Five shaft ends on a tracked mower each need a retaining disc under an M10 bolt, which pulls up to 25 kN through a locking washer 16.6 mm across. In the worst place the disc presses on a bearing's inner ring, 25 mm bore and 33.6 mm outside, while the shaft's end stops 1 mm below the ring's face; it must not touch the seal beyond the ring. Elsewhere it sits on the end of a 28 mm shaft and must overhang the 28 mm bore that the shaft slides in, or it holds a pulley on a 19 mm shaft. Mud and water reach it. That makes 1,000 a year.

The bolt pushes near the middle and the ring pushes back near the rim, so the disc tries to dish. Taking the forces at mean radii of 6.8 and 14.5 mm, the moment across a diameter is 25,000 / π × 7.7 = 61 N m.

A 6 mm disc, 33 mm across with an 11 mm hole, has a plastic modulus of 22 × 6² / 4 = 198 mm³. Mild steel at 235 MPa gives way at 47 N m. C45 hardened and tempered to 35 HRC yields at about 850 MPa, so it takes 168 N m before it gives way.

Set central, the 33 mm diameter stays inside the 33.6 mm ring, clear of the seal, and overhangs the 28 mm bore by 2.5 mm. One size then serves all five ends. The discs are laser cut, hardened, tumbled to take off the edges, and zinc plated.

CAD program (CadQuery, mm):

```python
"""Small end washer."""

import cadquery as cq

clear = {3: 3.4, 4: 4.5, 5: 5.5, 6: 6.6, 8: 9, 10: 11, 12: 13.5, 16: 17}  # clearance holes
washer_t = 6
small_washer_d = 33


def end_washer(d, hole):
    return cq.Workplane("XY").circle(d / 2).circle(hole / 2).extrude(washer_t)


result = end_washer(small_washer_d, clear[10])
```
